Six uprights fill the load backrest of a forklift, so that cartons cannot slide back through it. That makes 720 a year.

Each one stands between the top edge of a cross rail, 10 mm thick, and the underside of a hoop that is 50 mm deep. The gap is 185 mm. Rail and hoop share one front plane, and the uprights must not stand ahead of it. They are spaced 143 mm apart. Assume the worst: while the truck brakes with its forks tilted back, the whole load leans on the middle of a single upright with 6.8 kN, from the front. The place is exposed to knocks from pallets.

A straight length of 30 × 10 mm flat bar, sawn to 185 mm, does this job with one cut and no holes. S235 welds easily to the rail and the hoop.

What matters is which way the bar is turned. With its 30 mm side running front to back, and its ends counted as hinged, the bending is 6,800 × 185 / 4 = 314,500 Nmm. Over 1,500 mm³ that is 210 MPa, just under the yield of 235. Laid flat, the same bar has only 500 mm³ and would see 629 MPa. The welded ends give some reserve on top.

Its 30 mm depth fits within the hoop's 50, so the front edge can lie flush with the rail. Seen from the driver's side it is only 10 mm wide, which leaves 133 mm of clear view between neighbours.

The model, in build123d:

```python
"""Rest bar."""

from build123d import *

REST_TOP = 300
REST_T = 10
REST_RAIL = 85


def rect(x0, x1, y0, y1, r=0):
    return [(x0, y0, r), (x1, y0, r), (x1, y1, r), (x0, y1, r)]


def polygon(points):
    """Corners (x, y) or (x, y, radius)."""
    with BuildSketch() as sketch:
        Polygon(*[p[:2] for p in points], align=None)
        for p in points:
            if len(p) > 2 and p[2]:
                fillet(sketch.vertices().sort_by_distance((p[0], p[1], 0))[0], p[2])
    return sketch.sketch


def shape(outline, holes=(), windows=(), slots=(), at=(0, 0), on=Plane.XY):
    """A plate's face: an outline or a diameter, less holes (x, y, d), windows and slots (x, y, length, width); at becomes its origin."""
    with BuildSketch() as sketch:
        if isinstance(outline, list):
            add(polygon(outline))
        elif isinstance(outline, Sketch):
            add(outline)
        else:
            Circle(outline / 2)
        for window in windows:
            add(polygon(window), mode=Mode.SUBTRACT)
        for x, y, d in holes:
            with Locations((x, y)):
                Circle(d / 2, mode=Mode.SUBTRACT)
        for x, y, length, width in slots:
            with Locations((x, y)):
                SlotOverall(max(length, width), min(length, width), rotation=90 * (width > length), mode=Mode.SUBTRACT)
    return on * Pos(-at[0], -at[1]) * sketch.sketch


with BuildPart() as p:
    extrude(shape(rect(-15, 15, -REST_T / 2, REST_T / 2)), REST_TOP - REST_T - REST_RAIL - 20)

result = p.part
```
